Both sides of a training robot's forearm are closed by the same cover, so we need 8,000 a year. It keeps fingers off a belt on one side and hides wiring on the other. Students see it and knock against it.

Datum: the flat aluminium face on which it sits, with the origin on the wrist's bend axis and x running back along the forearm. The face's outline is a string round two circles: radius 38 at x = 0 and radius 43 at x = 106. M3 threads, at least 7 mm deep, lie at x = 44, y = ±29 and at x = 139, y = ±10.

Under it, two pulleys stand 17.5 mm above the face, at x = 0 (28 mm across) and x = 90 (32 mm across), with shaft ends up to 18 mm. Beneath the front pulley, a fixed round cap stands 6 mm above the face, 70 mm across and centred on x = 0. On the other side, wires rise to about the same height. It comes off for belt service. The room is dry, and no seal is needed.

At 8,000 a year from one shape, a mould pays. I choose white ABS with a 2 mm wall: tough enough for knocks, and coloured right through, so scratches don't show a second colour.

The outline is symmetrical about the forearm's long axis, so the same piece turns over to fit the other side. From a 4 mm upright rim it rises as an elliptic dome to 22 mm. That leaves 20 mm inside, against shaft ends of 18, and the dome is still about 19 mm high inside above the front pulley's edge. Round the nose, the wall clears the upper edge of the 70 mm cap by only about half a millimetre, so it can't grow thicker inward there. A dome also stiffens the thin wall without ribs and gives no corner to catch on.

Four wells, 6 mm wide, take the screw heads down to 6 mm above the face, so M3 × 12 screws do. Each well stands in a post that reaches the seat, and tightening doesn't press the dome in. The gate is at the rear rim, in a pocket 0.6 mm deep, so its stub can't lift the cover.

The part in build123d (millimetres):

```python
"""Fork cover."""

from math import acos, atan2, cos, pi, radians, sin, tan
from build123d import *

WAYS = {"+X": Vector(1, 0, 0), "-X": Vector(-1, 0, 0), "+Y": Vector(0, 1, 0), "-Y": Vector(0, -1, 0), "+Z": Vector(0, 0, 1), "-Z": Vector(0, 0, -1)}
CLEAR = {3: 3.4, 4: 4.5, 5: 5.5, 6: 6.6, 8: 9}


def on(way, level, a=0, b=0):
    """The plane that faces `way` at `level`, with its origin at the two other coordinates."""
    origin = {"X": (level, a, b), "Y": (a, level, b), "Z": (a, b, level)}[way[1]]
    return Plane(origin, x_dir=(0, 1, 0) if way[1] == "X" else (1, 0, 0), z_dir=WAYS[way])


ARM_L = 270
COVER_T, COVER_DRAFT, WELL_D, POST_D = 2, 1.5, 6, 8.8  # wall, mould draft, screw well and its post
GATE_POCKET = (14, 0.6)
ARM_ENDS = [(0, 0, 64), (0, ARM_L, 47)]
DECK_Z = 113
ELBOW = [(-156, 44, 27, 119, 16), (-113, 45, 26, 127, 16), (-70, 46, 21, 133, 16), (-27, 47, 11, 137, 16), (16, 47, 10, 138, 16), (59, 46, 20, 136, 16)]
TAIL_COVER = (46, 18, 136, 16, 26)
FORK_R = 38
FORK_SIDE = [(0, 0, FORK_R), (106, 0, 43)]  # the cover's outline: x, y and radius of its nose and of its heel
FORK_DOME = (4, 22, 34)  # of a cover: upright rim, height, and how far the dome reaches in from the rim
FORK_COVER_SCREWS, FORK_COVER_SEAT = [(44, -29), (44, 29), (139, -10), (139, 10)], 6
WRIST_CAP = (47, 47, 30)


def hull(plane, circles, inset=0):
    """The sketch that a string stretched round circles (a, b, radius) encloses; they are listed anticlockwise."""
    rounds = [(Vector(a, b), r - inset) for a, b, r in circles]
    normals = [atan2((q - p).Y, (q - p).X) - acos((r - s) / (q - p).length) for (p, r), (q, s) in zip(rounds, rounds[1:] + rounds[:1])]

    def rim(k, angle):
        centre, r = rounds[k % len(rounds)]
        return centre + Vector(cos(angle), sin(angle)) * r

    with BuildSketch(plane) as sketch:
        with BuildLine():
            for k, leave in enumerate(normals):
                come = normals[k - 1]
                ThreePointArc(rim(k, come), rim(k, come + (leave - come) % (2 * pi) / 2), rim(k, leave))
                Line(rim(k, leave), rim(k + 1, leave))
        make_face()
    return sketch.sketch


def oblong(plane, a, b, r=0):
    with BuildSketch(plane) as sketch:
        RectangleRounded(a, b, r) if r else Rectangle(a, b)
    return sketch.sketch


def outline(plane, points):
    """A polygon; a third number at a corner is its radius."""
    with BuildSketch(plane) as sketch:
        with BuildLine():
            Polyline([p[:2] for p in points], close=True)
        make_face()
        for a, b, r in (p for p in points if len(p) == 3):
            fillet(sketch.vertices().sort_by_distance((a, b, 0))[0], r)
    return sketch.sketch


def spin(points, plane=Plane.XY, mode=Mode.ADD):
    """Revolves (radius, height) corners about a plane's normal."""
    half = Plane(plane.origin, x_dir=plane.x_dir, z_dir=-plane.y_dir)
    revolve(outline(half, points), Axis(plane.origin, plane.z_dir), mode=mode)


GATES = {"Arm cover": ((0, COVER_T / 2 - ARM_ENDS[0][2], 0), "-Y"), "Fork cover": ((FORK_SIDE[1][0] + FORK_SIDE[1][2] - COVER_T / 2, 0, 0), "+X"),
         "Elbow hood": ((COVER_T / 2 - ELBOW[3][1], 0, DECK_Z), "-X"), "Elbow tail cover": ((0, TAIL_COVER[1] + COVER_T / 2, 0), "-Y"),
         "Wrist cap": ((0, (COVER_T - WRIST_CAP[1]) / 2, 0), "-Y")}


def gate_pocket(gate):
    """A shallow step in a cover's rim, which keeps the gate's vestige off the seat"""
    point, out = gate
    with BuildPart(mode=Mode.PRIVATE) as pocket:
        extrude(oblong(Plane(point, x_dir=WAYS[out], z_dir=(0, 0, 1)), 3 * COVER_T, GATE_POCKET[0]), GATE_POCKET[1], taper=10)
    return pocket.part


def cover_forms(outside, inside, screws, seat, gate):
    """Sinks a well for each screw into the skin, and leaves a post round it in the room."""
    high, level = 45, gate[0][2]
    flare = high * tan(radians(1))
    with BuildPart() as skin:
        add(outside)
        add(gate_pocket(gate), mode=Mode.SUBTRACT)
        for at in screws:
            spin([(0, 0), (CLEAR[3] / 2, 0), (CLEAR[3] / 2 + seat / 80, seat), (WELL_D / 2, seat), (WELL_D / 2 + flare, seat + high), (0, seat + high)], on("+Z", level, *at), Mode.SUBTRACT)
    with BuildPart() as room:
        add(inside)
        for at in screws:
            spin([(0, 0), (POST_D / 2, 0), (POST_D / 2 + flare, high), (0, high)], on("+Z", level, *at), Mode.SUBTRACT)
    return skin.part, room.part


def shell(skin, room):
    with BuildPart() as cover:
        add(skin)
        add(room, mode=Mode.SUBTRACT)
    return cover.part


def fork_cover_body(inset):
    """A dome of elliptic section on a low rim."""
    rim, high, reach = FORK_DOME
    lean = rim * tan(radians(COVER_DRAFT))
    rows = [(rim + (high - rim - inset) * sin(t), reach - (reach - lean - inset) * cos(t) + sin(t)) for t in map(radians, range(0, 91, 15))]
    sections = [hull(on("+Z", z), FORK_SIDE, step_in) for z, step_in in [(0, inset), *rows]]
    with BuildPart() as body:
        loft(sections[:2])
        loft(sections[1:])
    return body.part


def fork_cover_forms():
    return cover_forms(fork_cover_body(0), fork_cover_body(COVER_T), FORK_COVER_SCREWS, FORK_COVER_SEAT, GATES["Fork cover"])


result = shell(*fork_cover_forms())
```
